- A removable right-hand wall for the tapered column of an inspection robot, through which a technician reaches lift and electronics.
- Datum: centre of the column's foot; x to the left, so this wall is at negative x; y rearward.
- It closes against a foot plate 186 mm square (z = 0 to 8) and a top plate 145 mm square (z = 599 to 607), under a lid.
- Front edge: it meets a fixed front wall. An angle inside that corner has M3 threads 12.5 mm behind it, at z = 44, 301 and 558.
- Rear: a flat cover 136 mm wide, with M3 screws at x = -61, z = 4, 202, 405 and 603; the outer two reach the plates, the inner two must end in this wall.
- It carries a sensor unit: pane 126 mm high, 90 wide, centre at z = 494, M3 studs at 137 x 60 mm.
- Needed: 100 a year.

Access calls for a wall that comes straight off sideways, so it may hook round only one corner. It has a single bend at the rear, where a return runs in to x = -54 behind the plates. The front edge is left plain and lies against the corner's angle.

The return stiffens the long edge and gives the rear cover a seat 14 mm wide. Its end holes are 3.4 mm, for screws that go on into the plates; the two between take clinch nuts. Three more 3.4 mm holes at the front match the angle, so this edge cannot gape over its 607 mm.

1.5 mm 5052 is enough for a skin held along both long edges, and light to handle. It is laser cut, bent and powder coated. The window leaves 0.3 mm round the pane on each side, and four 3 mm holes take flush studs, so the sensor unit comes away with the wall.

CAD program (build123d, mm):

```python
"""Column side."""

import math
from functools import cache
from build123d import *

SEAM = 0.15  # half the gap where two flanges of one sheet meet
PLATE = 8
COVER, COLUMN_Z, COLUMN_TOP, FOOT_W, TOP_W, CAP_T = 1.5, 440, 1050, 190, 148, 3
RETURN_X = 54
BACK_SCREW_X = 61
ANGLE = 18
ANGLE_SCREW_Z = (44, 301, 558)
PANEL = (126, 90)
FRONT_PANEL = (84, 94)
SIDE_PANEL_Z, FRONT_PANEL_Z = 934, 535
CLEAR = {3: 3.4, 4: 4.5, 5: 5.5, 6: 6.6, 8: 9}
CLINCH = {3: (4.2, 6.3, 1.5), 4: (5.4, 7.9, 2), 5: (6.4, 8.7, 2)}
X, Y, Z = Vector(1, 0, 0), Vector(0, 1, 0), Vector(0, 0, 1)
SIDES = (1, -1)


def at(point, way=Z, across=None):
    """A place whose z points that way, and whose x points across."""
    return Plane(point, x_dir=across, z_dir=way).location


def square(dx, dy=None, z=0):
    return [Pos(sx * dx / 2, sy * (dx if dy is None else dy) / 2, z) for sx in SIDES for sy in SIDES]


def on(frames, spots, then=Location()):
    """Every spot in every frame."""
    return [frame * spot * then for frame in (frames if isinstance(frames, list) else [frames]) for spot in spots]


def flank(x0, z0, x1, z1):
    """Where a slanted face stands at a height."""
    return lambda z: x0 + (x1 - x0) * (z - z0) / (z1 - z0)


def mirrored(corners):
    return [(-x, y, z) for x, y, z in corners]


def both_sides(corners):
    return corners + mirrored(corners)[::-1]


COLLAR_Z = COLUMN_TOP - CAP_T - PLATE
COVER_H = COLUMN_TOP - CAP_T - COLUMN_Z - 0.2
cover_x = flank(FOOT_W / 2 - COVER, 0, TOP_W / 2 - COVER, COVER_H)
TAPER = (FOOT_W - TOP_W) / 2 / COVER_H
SIDE_SEATS = [at((s * cover_x(SIDE_PANEL_Z - COLUMN_Z), 0, SIDE_PANEL_Z - COLUMN_Z), (s, 0, TAPER), (-s * TAPER, 0, 1)) for s in SIDES]
FRONT_SEAT = at((0, -cover_x(FRONT_PANEL_Z - COLUMN_Z), FRONT_PANEL_Z - COLUMN_Z), (0, -1, TAPER), (0, TAPER, 1))
BACK_Z = (PLATE / 2, COVER_H / 3, 2 * COVER_H / 3, COLLAR_Z - COLUMN_Z + PLATE / 2)
BACK_SEATS = [at((s * BACK_SCREW_X, cover_x(z), z), (0, 1, TAPER), X) for z in BACK_Z for s in SIDES]
ANGLE_SEATS = [at((-cover_x(z), COVER + ANGLE - 7 - cover_x(z), z), (-1, 0, TAPER), Y) for z in ANGLE_SCREW_Z]


def panel_studs(size):
    return square(size[0] + 11, size[1] - 30)


def turned(*profile):
    """A body of revolution about z, from its (radius, z) outline."""
    with BuildPart(mode=Mode.PRIVATE) as body:
        with BuildSketch(Plane.XZ):
            Polygon(*profile, align=None)
        revolve(axis=Axis.Z)
    return body.part


def sink(tool, places):
    with Locations(*places):
        add(tool, mode=Mode.SUBTRACT)


def drill(places, d, depth):
    """Plain holes, from each place down its z."""
    sink(turned((0, 0), (d / 2, 0), (d / 2, -depth), (0, -depth)), places)


def window(places, length, width, depth, radius=1):
    with BuildPart(mode=Mode.PRIVATE) as tool:
        with BuildSketch():
            RectangleRounded(length, width, radius)
        extrude(amount=-depth)
    sink(tool.part, places)


def folded(facets, t):
    """Sheet, bent to an inside radius of one thickness wherever a facet shares a side with an earlier one. The metal lies on
    the side from which the first facet runs anticlockwise. Flanges that meet leave a seam."""
    def sides(corners):
        return list(zip(corners, corners[1:] + corners[:1]))

    facets, folds = [[Vector(p) for p in facet] for facet in facets], []
    for j, facet in enumerate(facets[1:], 1):
        i, a, side = next((i, a, s) for i in range(j) for a, s in enumerate(sides(facets[i])) if s in sides(facet) or s[::-1] in sides(facet))
        if side in sides(facet):
            facet.reverse()
        folds.append((i, a, j, sides(facet).index(side[::-1])))
    normals = [sum((p.cross(q) for p, q in sides(facet)), Vector()).normalized() for facet in facets]
    setbacks = [[SEAM if any(side[::-1] in sides(other) for other in facets) else 0 for side in sides(facet)] for facet in facets]
    bends = []
    for i, a, j, b in folds:
        start, end = sides(facets[i])[a]
        along, angle = (end - start).normalized(), normals[i].get_angle(normals[j])
        outward = normals[i].cross(normals[j]).dot(along) > 0
        setbacks[i][a] = setbacks[j][b] = (t if outward else 2 * t) * math.tan(math.radians(angle / 2))
        bends.append((along, angle, outward))
    flats = []
    for facet, normal, back in zip(facets, normals, setbacks):
        inward, flat = [normal.cross(q - p).normalized() for p, q in sides(facet)], []
        for k, corner in enumerate(facet):
            c = inward[k - 1].dot(inward[k])
            flat.append(corner + (inward[k - 1] * (back[k - 1] - back[k] * c) + inward[k] * (back[k] - back[k - 1] * c)) / (1 - c * c))
        flats.append(flat)
    with BuildPart(mode=Mode.PRIVATE) as sheet:
        for flat, normal in zip(flats, normals):
            extrude(Face(Wire.make_polygon(flat)), amount=t, dir=normal)
        for (i, a, j, b), (along, angle, outward) in zip(folds, bends):
            (p, q), (s, r), up = sides(flats[i])[a], sides(flats[j])[b], normals[i] * t
            start, end = p + along * max((r - p).dot(along), 0), q + along * min((s - q).dot(along), 0)
            section = Face(Wire.make_polygon([start, end, end + up, start + up]))
            revolve(section, Axis(start - up, along) if outward else Axis(start + up * 2, -along), angle)
    return sheet.part


def panel_ports(seats, size):
    window(on(seats, [Pos(0, 0, COVER)]), size[0] + 0.6, size[1] + 0.6, COVER)
    drill(on(seats, panel_studs(size), Pos(0, 0, COVER)), 3, COVER)


def column_wall(k, front):
    """One side with its return flange, and the front wall too if front is set. It slides off sideways, with the plates left in place."""
    low, high = cover_x(0), cover_x(COVER_H)
    fore, aft = [(low, -low, 0), (high, -high, COVER_H)], [(high, high, COVER_H), (low, low, 0)]
    facets = [both_sides(fore), fore + aft, [*aft, (RETURN_X, low, 0), (RETURN_X, high, COVER_H)]]
    screws = on(BACK_SEATS[k::2], [Pos(0, 0, COVER)])
    with BuildPart(mode=Mode.PRIVATE) as wall:
        add(folded(facets if front else [mirrored(facet) for facet in facets[1:]], COVER))
        panel_ports([SIDE_SEATS[k]], PANEL)
        if front:
            panel_ports([FRONT_SEAT], FRONT_PANEL)
        else:
            drill(on(ANGLE_SEATS, [Pos(0, 0, COVER)]), CLEAR[3], COVER)
        drill([screws[0], screws[-1]], CLEAR[3], COVER)
        drill(screws[1:-1], CLINCH[3][0], COVER)
    return wall.part


@cache
def make_column_side():
    return column_wall(1, False)


result = make_column_side()
```
